A moulded bar pushes twelve pistons in a pipette and must stay level as it moves, because any tilt becomes a volume error. One bush in the bar does this guiding. Heights are from the bar's top face.

- The bush runs on a fixed stainless shaft, ground to 2.98 ± 0.002 mm.
- It is pressed into a boss in the bar, from 0 to −11, with a bore of 4.6 mm that narrows to 4.5 half way.
- The farthest piston is 67.5 mm from the shaft and may shift no more than 0.1 mm by tilting.
- The bar travels 12.75 mm. The shaft's supports leave the bush room from −15 to +16.
- Piston and spring forces are centred on the bar, 18 mm from the shaft, and nearly balance.
- Occasional steam at 121 °C; 5,000 a year.

Tilt is play divided by length, so length is the cheapest accuracy here. The bush is 26 mm long, from −11 to +15, and nearly fills its room. With 0.02 mm of play the farthest piston shifts 0.02 / 26 × 67.5 = 0.05 mm, half of what is allowed. A bush only as long as the 11 mm boss would give 0.12 mm and fail.

Brass rod drills and reams cleanly at this depth. The bore is 3.00 mm before plating. Electroless nickel, 6 µm thick, protects it from steam. It coats a bore this deep evenly, where electroplate would hardly reach the middle, and takes 0.012 mm off the diameter, which leaves about 0.008 mm on the nominal shaft. So nickel, not brass, runs on the stainless steel; it is hard, and the nearly balanced forces press it only lightly.

The outside is the 4.6 mm of the drawn rod, so it needs no turning to size. It is knurled to grip in the plastic, and a 0.2 mm chamfer at one end leads it into the boss.

CAD program (CadQuery, mm):

```python
"""Guide bush. Z = 0 is its lower end, 11 mm below the bar's top face."""

import cadquery as cq

BUSH_D = 4.6
BUSH_BORE = 3
BUSH_H = 26


bush = (
    cq.Workplane("XY")
    .circle(BUSH_D / 2)
    .extrude(BUSH_H)
    .faces("<Z")
    .edges()
    .chamfer(0.2)
    .faces(">Z")
    .workplane()
    .hole(BUSH_BORE)
)

result = bush
```
